A small field robot's drive axle sits between two end plates, 6 mm thick, with outer faces at y = ±90. Design the part that joins them underneath and toward the robot's middle, and keeps soil out.

From the axle's centre, x points away from the robot's middle and z up:
- The plates end at z = -31, at x = -53 and, below z = -4, at x = 40, and their lower corners are rounded to 2.5 mm. They have M3 threads at y = ±87: inboard at z = -17, -3 and 66, outboard at z = -10.
- A beam with a pivot pin seats on the plane x = -55. Its four M4 screws form a 24 mm square centred at z = -10.
- Cable sockets of 16 and 21 mm sit in that plane at y = -62 and 62, z = 60.
- Four M4 posts stand at x = -33.9 and -16.1, y = 21 and -54.
- On the rear one of the robot's two axles, a tow plate, held by M4 screws at x = 24, y = ±15, pulls outward with 110 N.
- A cover closes the top at z = 84 and hangs outside x = 42 down to z = -16.

Keep above z = -40. Four a year.

Floor, inboard wall and a low outboard edge can all come from one sheet, so I cut 2 mm aluminium 5052 by laser and fold it twice, with 2 mm inside radii. Four pieces a year justify no tooling, and the folds leave no seam between floor and walls.

The inboard wall rises 117 mm to meet the cover, and takes the sockets, the pivot pin's screws and six end-plate screws. The outboard lip is only 29 mm high. It ends at z = -4, so the cover's skirt laps 12 mm over it on the outside and sheds soil, while the box stays open there for assembly.

The sheet is 184 mm long and reaches 2 mm past each end plate. The tow plate's screws need more thread than 2 mm of sheet gives, so their two holes take M4 clinch nuts. Each carries 55 N along the floor, which passes it on to the wall and the end plates. The front axle has no tow plate, and there the nuts' 4 mm bores would let soil in, so an M4 x 6 button screw from below closes each. Its 2.2 mm head reaches down to z = -35.2, within the limit of -40.

The part in OpenSCAD (millimetres):

```openscad
// Axle tray. x and y run from the axle's centre, z from the floor's underside, 33 below that centre.

$fn = 96;
eps = 0.01;

// Rotations that turn z to the way a face looks
UP = [0, 0, 0];
AFT = [0, 90, 0];
FORE = [0, -90, 0];
BOTH = [-1, 1];
CLEAR_3 = 3.4;  // ISO 273 medium
CLEAR_4 = 4.5;
THIN = 2;
SHEET = 3;
PLATE = 6;
CLINCH_4 = 5.4;
AXLE_Z = 100;
BOX_IN = -55;
BOX_OUT = 45;
BOX_FLOOR = -33;
BOX_TOP = 84;
BOX_HALF = 92;
END_Y = 90;
WALL_SCREW_Z = [-17, -3, 66];
LIP_TOP = -4;
SKIRT_SCREW_Z = -10;
SERVO_X = -25;
SERVO_POSTS = [for (a = BOTH, y = [21, -54]) [SERVO_X + a * 8.9, y]];
// GX16 and SP21, so that neither takes the other's plug
SOCKET_Y = 62;
SOCKET_Z = 60;
DATA_SOCKET = 16;
POWER_SOCKET = 21;
SOCKETS = [[-1, DATA_SOCKET], [1, POWER_SOCKET]];
HITCH_SCREWS = [[24, -15], [24, 15]];
PIVOT_Z = 90;
ROLL_SCREW = 12;
ROLL_Z = PIVOT_Z - AXLE_Z;

EDGE_Y = END_Y - PLATE / 2;
WALL_OUT = BOX_OUT - SHEET;
ROLL_SCREWS = [for (a = BOTH, b = BOTH) [a * ROLL_SCREW, b * ROLL_SCREW]];

// The floor's flat part, between the bends
x0 = BOX_IN + 2 * THIN;
x1 = WALL_OUT - 2 * THIN;

function level(points, z) = [for (p = points) [p[0], p[1], z]];

// Holes through the sheet from points on a face that looks toward out.
module holes(points, out, d)
    for (p = points)
        translate(p) rotate(out) translate([0, 0, -THIN - eps])
            cylinder(d = d, h = THIN + 2 * eps);

// A trough with bottom corners of radius r, round the centres of the bends.
module trough(r, top)
    hull() {
        for (x = [x0, x1])
            translate([x, 2 * THIN]) circle(r);
        translate([x0 - r, 2 * THIN])
            square([x1 - x0 + 2 * r, top - 2 * THIN]);
    }

// The folded sheet, seen along y.
module section()
    difference() {
        trough(2 * THIN, BOX_TOP - BOX_FLOOR);
        trough(THIN, BOX_TOP - BOX_FLOOR + eps);
        // The aft flange is only a lip
        translate([0, LIP_TOP - BOX_FLOOR])
            square([BOX_OUT, BOX_TOP - LIP_TOP + eps]);
    }

module tray()
    difference() {
        rotate([90, 0, 0])
            linear_extrude(2 * BOX_HALF, center = true) section();

        holes(level(SERVO_POSTS, THIN), UP, CLEAR_4);
        holes(level(HITCH_SCREWS, THIN), UP, CLINCH_4);  // clinch nuts; on the front axle a button screw M4 x 6 closes each
        holes([for (side = BOTH) [WALL_OUT, side * EDGE_Y, SKIRT_SCREW_Z - BOX_FLOOR]], AFT, CLEAR_3);
        holes([for (side = BOTH, z = WALL_SCREW_Z) [BOX_IN, side * EDGE_Y, z - BOX_FLOOR]], FORE, CLEAR_3);
        holes([for (p = ROLL_SCREWS) [BOX_IN, p[0], ROLL_Z + p[1] - BOX_FLOOR]], FORE, CLEAR_4);
        for (s = SOCKETS)
            holes([[BOX_IN, s[0] * SOCKET_Y, SOCKET_Z - BOX_FLOOR]], FORE, s[1] + 0.2);
    }

tray();
```
